When the lid of a food robot shuts, something at the front must stop it, hold it down and report it. Design the block that does so.

Datum: the tray frame's top face and the robot's axis, front being −y. The lid's ring comes down to 14 mm above the frame. In its underside are three magnets at y −331: x ±38 for holding, x 0 for sensing. Opposite the outer two we bond steel discs, 12 × 2 mm, flush with the block's top. Opposite the middle one goes a Hall switch, 19 × 8 × 5 mm, with its lead leaving downward through the frame.

The frame has M4 threads at x ±20, y −331. The room is 104 mm wide, from y −318 out to a ring of 342 mm inside radius. Someone may press on the lid with 300 N. Steam and crumbs are normal. 200 a year.

Several pockets in a small block, 200 times a year: I print it in PA12 and need no tool.

It is 96 × 18 mm and exactly 14 mm high, so its top is the lid's stop. Pockets, screw recesses and trimmed corners leave about 1145 mm² of that top. Even if only half of this bears, 300 N gives about 0.5 N/mm². Towards its ends the front face is trimmed to 341.5 mm radius, which keeps it 0.5 mm off the ring, and the corners are rounded by 5 mm.

Two pockets, 12.5 mm across and 2.4 mm deep, take the steel discs, which are bedded in thick epoxy, level with the top. The switch pocket is 5.6 mm deep. A printed depth can be 0.3 mm out and the glue takes about 0.1 mm, so in pockets of 2 and 5.2 mm the discs could stand 0.4 mm proud and the switch 0.2 mm, and they would take the lid's blow. With 0.4 mm more depth the discs have room to lie level even in the shallowest print, and the switch stays at least 0.2 mm below the stop face. A 7 mm hole under the switch leads its cable down. The two M4 screws are countersunk and a further 1 mm deep, so their heads stay clear of the ring.

The model, in FreeCAD:

```python
"""Switch holder."""

import FreeCAD as App
import Part
from FreeCAD import Vector

DOME_Z = 534
LEDGE_R = 342
DECK_Z = 523
CATCH_R, CATCH_W, CATCH_D = 331, 96, 18  # magnets and keepers are bonded flush with the faces that meet at the dome's rim
HOLDER_SCREWS = [(x, -CATCH_R) for x in (-20, 20)]
MAGNET_PITCH = 38
KEEPER_D = 12
KEEPER_T = 2
CLEAR = {3: 3.4, 4: 4.5, 5: 5.5, 6: 6.6, 8: 9}  # ISO 273 medium
FRAME_TOP = DECK_Z - 3
HALL_L, HALL_W, HALL_H = 19, 8, 5  # under the middle magnet
HALL_Z = DOME_Z - HALL_H - 0.2
GLUE_BED = 0.4  # under keepers and switch: 0.3 for a printed depth's error, 0.1 for the glue
SINK = {4: 9, 5: 11.2}  # ISO 10642


def rod(d, z0, z1, x=0, y=0):
    return Part.makeCylinder(d / 2, z1 - z0, Vector(x, y, z0))


def slab(w, l, z0, z1, x=0, y=0):
    return Part.makeBox(w, l, z1 - z0, Vector(x - w / 2, y - l / 2, z0))


def countersunk(d, x, y, z):
    r = SINK[d] / 2
    cone = Part.makeCone(0, r, r, Vector(x, y, z - r))
    return rod(CLEAR[d], z - 20, z, x, y).fuse(cone)


MAGNETS = [(k * MAGNET_PITCH, -CATCH_R) for k in (-1, 1, 0)]  # two catch, the last works the Hall switch


def make_switch_holder():
    """Stands on the tray frame and stops the shut dome; holds the two keepers and the Hall switch under its magnets.

    z is counted from the floor: the frame's top face lies at 520.
    """
    holder = slab(CATCH_W, CATCH_D, FRAME_TOP, DOME_Z, 0, -CATCH_R)
    upright = [e for e in holder.Edges if e.BoundBox.ZLength > 1]
    holder = holder.makeFillet(5, upright)
    holder = holder.common(rod(2 * LEDGE_R - 1, FRAME_TOP, DOME_Z))
    for x, y in MAGNETS[:2]:
        holder = holder.cut(rod(KEEPER_D + 0.5, DOME_Z - KEEPER_T - GLUE_BED, DOME_Z, x, y))
    x, y = MAGNETS[2]
    holder = holder.cut(slab(HALL_L + 0.6, HALL_W + 0.6, HALL_Z - GLUE_BED, DOME_Z, x, y))
    holder = holder.cut(rod(7, FRAME_TOP, DOME_Z, x, y))
    for x, y in HOLDER_SCREWS:
        holder = holder.cut(countersunk(4, x, y, DOME_Z - 1))
        holder = holder.cut(rod(SINK[4], DOME_Z - 1, DOME_Z, x, y))
    return holder.removeSplitter()


result = make_switch_holder()
Part.show(result)
```
